This rotor carries two opposite vanes round the first stage of an oil-sealed vacuum pump, at 1,400 rpm and with up to 0.45 N m from its shaft. It turns in an iron cylinder 14 mm wide with a 34 mm bore centred 2 mm below the shaft, where it must leave 0.04 mm at the top and 0.05 mm of total end play between flat iron plates. The shaft is 9.97 mm in diameter, with a 3 mm wide key whose top stands 6.2 mm from the axis; square to the key, a 2.5 mm spring through the shaft pushes out the vanes, each 4.95 mm thick, 8.4 mm long and as wide as the rotor, and 4,000 rotors are needed a year.

The bore's top lies 17 - 2 = 15 mm from the shaft axis, so a gap of 0.04 mm makes the rotor 29.92 mm in diameter. The end play makes it 13.95 mm wide. Both are ground, because these gaps are the seals.

Two open slots, 5 mm wide, give the vanes 0.05 mm to slide. Their roots lie 6.2 mm from the axis. A vane pushed right in ends at 15 - 8.4 = 6.6 mm and stays 0.4 mm off the root. At the bottom of the bore it reaches out to 19 mm and still has 4.4 of its 8.4 mm in the slot.

That depth leaves only 1.2 mm between slot and shaft bore, with a 2.8 mm hole through it for the spring. I therefore use 42CrMo4 rather than brittle iron. It also expands nearly as the iron cylinder does, so the gaps hold when warm.

The 9.98 mm bore is a push fit, so the rotor finds its own place between the plates. The keyway runs through for broaching and clears the key's top by 0.2 mm.

CAD program (OpenSCAD, mm):

```openscad
// First rotor.

$fn = 96;

STAGES = [14, 9];
// 3.8 cm3 a turn
BORE_D = 34;
OFFSET = 2;
ROTOR_GAP = 0.04;
END_PLAY = 0.05;
ROTOR_D = BORE_D - 2 * OFFSET - 2 * ROTOR_GAP;
JOURNAL = 10;
SHAFT_PLAY = 0.03;
ROTOR_BORE = JOURNAL - SHAFT_PLAY + 0.01;  // a push fit, so that the rotor finds its place between the plates
SLOT_W = 5;
SLOT_ROOT = 6.2;
CROSS_HOLE = 2.8;
KEY_W = 3;
KEY_TOP = 6.4;
width = STAGES[0];

module profile() {
    difference() {
        circle(d = ROTOR_D);
        circle(d = ROTOR_BORE);
        translate([-KEY_W / 2, 0])
            square([KEY_W, KEY_TOP]);
        for (a = [0, 180])
            rotate(a)
                translate([SLOT_ROOT, -SLOT_W / 2])
                    square([ROTOR_D, SLOT_W]);
    }
}

module body() {
    difference() {
        linear_extrude(height = width - END_PLAY, center = true)
            profile();
        rotate([0, 90, 0])
            cylinder(d = CROSS_HOLE, h = ROTOR_D, center = true);
    }
}

body();
```
